- Joins a carbon foot to the ankle hinge of a powered prosthesis and takes the drive link's pull.
- Datum: middle of the ankle axis; x forward along the foot's top face, y up from it. That face slopes 16° down to the front at neutral.
- Foot: top face at y −25, 7 mm thick; two M8 × 25 bolts with 2 mm washers at x −27, 15 mm either side.
- Hinge: 12 mm axle seats, between bush flanges 45 mm apart. The frame's lugs outside them have 17.5 mm radius.
- Link: bush 15 mm wide at (−39, −12.5), on a pin stepped from 12 to 10 mm; 4.8 kN.
- A gear sector 19 mm thick sweeps to 6.6 mm from the axis.
- Stops: level frame shoulders at axis height, 26 mm out to front and rear, must be met at 12.5° toes up and 24° toes down.
- Toe load 1,059 N, 153 mm ahead. 5 a year.

The link's 4.8 kN and the toe load meet in this piece, so it is one milled block of 7075-T6, anodised.

A 15.4 mm fork takes the link. It widens to 20.2 mm where the 19 mm sector dips in. The cheeks end 22.4 mm from the middle, 0.1 mm short of each bush flange. Outside them, cradles of 19 mm radius clear the frame's lugs by 1.5 mm and end in the two stop lands. With the foot's 16° slope allowed for, the front land stands at 16 − 12.5 = 3.5°, the rear one at 180 + 16 + 24 = 220°.

The toe load levers the foot about the bracket's front edge, at x 31. The bolts, 58 mm behind it, hold 1,059 × 122 / 58 = 2.2 kN together. They have 16 mm of thread, with 1.8 mm of metal at the thinnest, beside the corner where the fork widens. Pockets from below take out weight; the floor is 2 mm, the front wall 5 mm and thinner at its top.

CAD program (build123d, mm):

```python
"""Foot bracket. Beyond each end of the range two lands of metal meet the frame: they limit the squeeze of the soft stop pads that the drive meets first, and take the overload of a stumble."""

import math
from build123d import *

LEAD_IN = 0.5
SMALL_LEAD_IN = 0.3
TOES_UP, TOES_DOWN = 10, 20
UP_STOP = 2.5
DOWN_STOP = 4
FORK_HALF = 7.7
EYE_R = 10
PIN_D = 12
PIN_TIP_D = 10
ROOM_R = 4.5
SEAT_SLOPE, SEAT_DROP, LEVER_PIN = 16, 25, (-39, -12.5)
BRACKET_FRONT, BRACKET_HALF, CHEEK_HALF, BRACKET_FLOOR, HUB_R, CRADLE_R, HORN_R = 31, 31, 22.4, 2, 12, 19, 27
BRACKET_ROOM, BRACKET_ROOM_SIZE, RIM_ROOM, RIM_ROOM_SIZE = (20, 0), (12, 40), (-2, 0), (52, 20.2)
SEAT_POCKET, SEAT_POCKET_SIZE, SEAT_POCKET_DEPTH = (-4, 16.2), (32, 9.2), 14
AXLE_D = 12
BLADE_BOLT_X = -27
BOLT_Y = 15


def polar(r, degrees, about=(0, 0)):
    return (about[0] + r * math.cos(math.radians(degrees)), about[1] + r * math.sin(math.radians(degrees)))


BLADE_BOLTS = [(BLADE_BOLT_X, s * BOLT_Y) for s in (-1, 1)]
UP = (Align.CENTER, Align.CENTER, Align.MIN)
SOLE = Plane.XZ.offset(SEAT_DROP)  # under the foot bracket


def rods(points, d, z0, z1, mode=Mode.ADD):
    with Locations(*[(x, y, min(z0, z1)) for x, y in points]):
        Cylinder(d / 2, abs(z1 - z0), align=UP, mode=mode)


def holes(points, d, z0, z1):
    rods(points, d, z0, z1, Mode.SUBTRACT)


def sinks(points, d, z, way, size=LEAD_IN):
    """A 90 degree lead-in or countersink round holes of diameter d, in the face at z that looks that way (1 or -1)."""
    with Locations(*[(x, y, z - way * size / 2) for x, y in points]):
        Cone(*(d / 2, d / 2 + size)[::way], size, mode=Mode.SUBTRACT)


def raised(sketch, z0, z1, mode=Mode.ADD):
    extrude(sketch.moved(Pos(0, 0, z0)), amount=z1 - z0, dir=(0, 0, 1), mode=mode)


def rounded(points, radius):
    """A polygon with round corners; a third number in a point is that corner's own radius."""
    with BuildSketch() as outline:
        with BuildLine():
            Polyline(*[p[:2] for p in points], close=True)
        make_face()
        for p in points:
            if r := p[2] if len(p) > 2 else radius:
                fillet(outline.vertices().sort_by_distance((*p[:2], 0))[0], r)
    return outline.sketch if outline.sketch.faces()[0].normal_at().Z > 0 else Sketch([-outline.sketch.faces()[0]])


def pin_holes(at, half):
    """The features of a fork for a stepped pin that comes from the left."""
    for s, d in ((-1, PIN_D), (1, PIN_TIP_D)):
        holes([at], d, 0, s * half)
        sinks([at], d, s * half, s, SMALL_LEAD_IN)


def stop_angles():
    """Where the lands stand in the bracket: they meet the lugs' shoulders beyond the range."""
    return SEAT_SLOPE - TOES_UP - UP_STOP, 180 + SEAT_SLOPE + TOES_DOWN + DOWN_STOP


def seat_pockets():
    with BuildSketch() as pockets:
        with Locations(*[(SEAT_POCKET[0], s * SEAT_POCKET[1]) for s in (-1, 1)]):
            RectangleRounded(*SEAT_POCKET_SIZE, ROOM_R)
    return pockets.sketch


(px, py), floor, (front_stop, rear_stop) = LEVER_PIN, -SEAT_DROP, stop_angles()
nose, horn = [(BRACKET_FRONT, floor, 0), (BRACKET_FRONT, -5, 2), (*polar(HORN_R + 0.5, front_stop), 1), (0, 0, 0)], polar(HORN_R + 2.5, rear_stop)
with BuildSketch() as cheek:
    add(rounded([(px - EYE_R, floor, 0), *nose, (-5, -3, 0), (px - EYE_R, py + EYE_R, EYE_R)], 0))
    Circle(HUB_R)
    fillet([v for v in cheek.vertices() if abs(math.hypot(v.X, v.Y) - HUB_R) < 0.01 and abs(v.Y) > 0.1], 5.2)
with BuildSketch() as cradle:
    add(rounded([(horn[0], floor, 0), *nose, (*horn, 1)], 0))
    Circle(CRADLE_R, mode=Mode.SUBTRACT)
with BuildPart() as bracket:
    raised(cheek.sketch, -CHEEK_HALF, CHEEK_HALF)
    for s in (-1, 1):
        raised(cradle.sketch, s * CHEEK_HALF, s * BRACKET_HALF)
        sinks([(0, 0)], AXLE_D, s * CHEEK_HALF, s, SMALL_LEAD_IN)
    with BuildSketch(Plane.XZ.offset(SEAT_DROP - BRACKET_FLOOR)):  # the fork for link and sector
        with Locations((px + 20, 0)):
            Rectangle(80, 2 * FORK_HALF)
        with Locations(BRACKET_ROOM):
            RectangleRounded(*BRACKET_ROOM_SIZE, 5.5)
        with Locations(RIM_ROOM):
            RectangleRounded(*RIM_ROOM_SIZE, 5.5)
    extrude(amount=-SEAT_DROP - HUB_R, mode=Mode.SUBTRACT)
    extrude(SOLE * seat_pockets(), amount=-SEAT_POCKET_DEPTH, mode=Mode.SUBTRACT)
    holes([(0, 0)], AXLE_D, -CHEEK_HALF, CHEEK_HALF)
    pin_holes(LEVER_PIN, CHEEK_HALF)
    with Locations(SOLE):
        holes(BLADE_BOLTS, 8, 0, -SEAT_DROP)

result = bracket.part
```
